Floor of the battery cage in a cargo drone. Datum: its centre, y rearward.

- It lies on two cross beams, 10 mm wide, at y = -78 and 58. M4 screws go down into them at x = ±50.
- M4 bolts at x = ±70 on the same lines pass through the beams and hang the cargo box. Their heads bear on this floor, 52 N each in a hard landing.
- M4 screws from below hold four corner posts, 10 mm square, at (±85, ±143), and a battery socket at (±14, -118).
- Two battery rails, 16 mm wide, are held by M3 screws at (±70, -50) and (±70, 100). Their nuts must stay in the floor.
- An M4 standoff at (30, -78) blocks a reversed battery.
- The 6 kg battery presses with 118 N in a hard landing.
- Rain; low mass. 300 a year.

The main loads arrive near the beams, the rails or the posts, so the floor needs metal only along those lines. It is a flat plate, 184 x 300 x 2 mm, with two windows 112 mm wide. One is 112 mm long, between the beams; the other is 60 mm long, behind the rear beam. They save about 100 g of 296 g. What stays is a 36 mm strip under each rail and a solid strip over each beam. Window corners have 10 mm radii to avoid sharp notches.

Screws and bolts get 4.5 mm holes. The rails' M3 nuts are pressed into 4.2 mm holes and the standoff into a 7.1 mm one, so nobody has to reach underneath to hold them.

Aluminium 5052-H32 takes pressed-in nuts well and resists rain. With no bends and no threads, laser cutting finishes the shape; deburring and anodising follow.

CAD program (CadQuery, mm):

```python
"""Cage floor."""

import cadquery as cq

CLEAR = {2.5: 2.9, 3: 3.4, 4: 4.5, 5: 5.5}  # ISO 273 clearance holes
LEG_Y = 68
CAGE_Y = 10
CAGE_W = 184
CAGE_L = 300
PLATE_T = 2
CLINCH_HOLE = 4.2
STANDOFF_HOLE = 7.1
POST_X = 85
POST_Y = 143
BEAM_BOLT_X = 70
BEAM_SCREW_X = 50
RAIL_SCREW_Y = 75
BATTERY = (156, 250, 104)  # 2 mm clear of each post
BATTERY_KEY_X = 30


def corners(x, y):
    return [(x, y), (-x, y), (-x, -y), (x, -y)]


BEAM_BOLTS = [(x, y - CAGE_Y) for x, y in corners(BEAM_BOLT_X, LEG_Y)]  # from the middle of the cage
BEAM_SCREWS = [(x, y - CAGE_Y) for x, y in corners(BEAM_SCREW_X, LEG_Y)]
BATTERY_Y = (CAGE_L - BATTERY[1]) / 2
BATTERY_FRONT = BATTERY_Y - BATTERY[1] / 2
DOCK_SCREWS = [(x, BATTERY_FRONT - 18) for x in (-14, 14)]
RAIL_SCREWS = [(x, BATTERY_Y + y) for x, y in corners(BEAM_BOLT_X, RAIL_SCREW_Y)]
BATTERY_KEY = (BATTERY_KEY_X, -LEG_Y - CAGE_Y)

plate = cq.Workplane("XY").rect(CAGE_W, CAGE_L).extrude(PLATE_T).edges("|Z").fillet(3)

for y, length in ((-CAGE_Y, 112), (103, 60)):
    window = cq.Workplane("XY").center(0, y).rect(112, length).extrude(PLATE_T).edges("|Z").fillet(10)
    plate = plate.cut(window)

plate = (
    plate.faces(">Z")
    .workplane(origin=(0, 0, PLATE_T))
    .pushPoints([*corners(POST_X, POST_Y), *BEAM_BOLTS, *BEAM_SCREWS, *DOCK_SCREWS])
    .hole(CLEAR[4])
    .pushPoints(RAIL_SCREWS)
    .hole(CLINCH_HOLE)
    .pushPoints([BATTERY_KEY])
    .hole(STANDOFF_HOLE)
)

result = plate
```
